If the servo overruns, a slide's carriage hits its end housing. Two of these parts, side by side at each end, must stop it softly.

Together they absorb 12 J: 53 kg at 450 mm/s, plus the turning parts and a motor that still pushes. Each is held on the housing's flat face by one M3 button-head screw, head 5.7 mm across and 1.65 high. The carriage meets it with a flat steel plate, whose edge on the rail's side lies only 5.5 mm from that screw's centre. First touch must come 13 mm from the housing's face, because the stroke depends on it.

From its own screw's centre, the rail comes within 9.7 mm on one side, and a screw head on the carriage within 7.4 mm on the other. A grease nipple beside it allows at most 10 mm of squash. Expect grease and dust. We use 4,000 a year.

Twelve joules in a 13 mm length calls for a tough elastomer worked hard. I choose urethane (TPU) of 95 Shore A, injection-moulded, which suits 4,000 a year.

The buffer is a hollow post, 14 mm across at the foot and 13.5 mm at the free end, which starts 0.7 mm clear of the carriage's screw heads. A 6 mm bore runs down to a 3 mm floor, where the M3 screw clamps it through a 3.4 mm hole. The head's top lies 4.65 mm above the housing, so the post can give 8.35 mm before the carriage meets steel.

I estimate that a pair takes 17 J within 6.5 mm; this must be tested. The free end overhangs the plate's edge by 1.3 mm, so about 106 of its 112 mm² bear. At 12 J the force peaks near 4.4 kN, or 2,200 / 106 = 21 MPa there. The test must also show that the plate's edge doesn't cut the post. Outside and bore have 1 degree of draft. The mould parts at the foot, and the core's pin forms the screw hole. The free rim is rounded 0.5 mm.

The part in build123d (millimetres):

```python
"""Buffer."""

from build123d import *

EDGE = 0.5  # rounding of the free rim
DRAFT = 1
BUFFER_D = 14
BUFFER_L = 13
BUFFER_FLOOR = 3
BUFFER_BORE = 6
M3_CLEAR = 3.4
DOWN = (Align.CENTER, Align.CENTER, Align.MAX)


def hole(d, depth):
    """A plain hole under each current location."""
    Cylinder(d / 2, depth, align=DOWN, mode=Mode.SUBTRACT)


with BuildPart() as buffer:
    with BuildSketch():
        Circle(BUFFER_D / 2)
    extrude(amount=BUFFER_L, taper=DRAFT)
    fillet(buffer.edges().sort_by(Axis.Z)[-1], EDGE)
    with BuildSketch(Plane.XY.offset(BUFFER_FLOOR)):
        Circle(BUFFER_BORE / 2)
    extrude(amount=BUFFER_L - BUFFER_FLOOR, taper=-DRAFT, mode=Mode.SUBTRACT)
    with Locations((0, 0, BUFFER_FLOOR)):
        hole(M3_CLEAR, BUFFER_FLOOR)

result = buffer.part
```
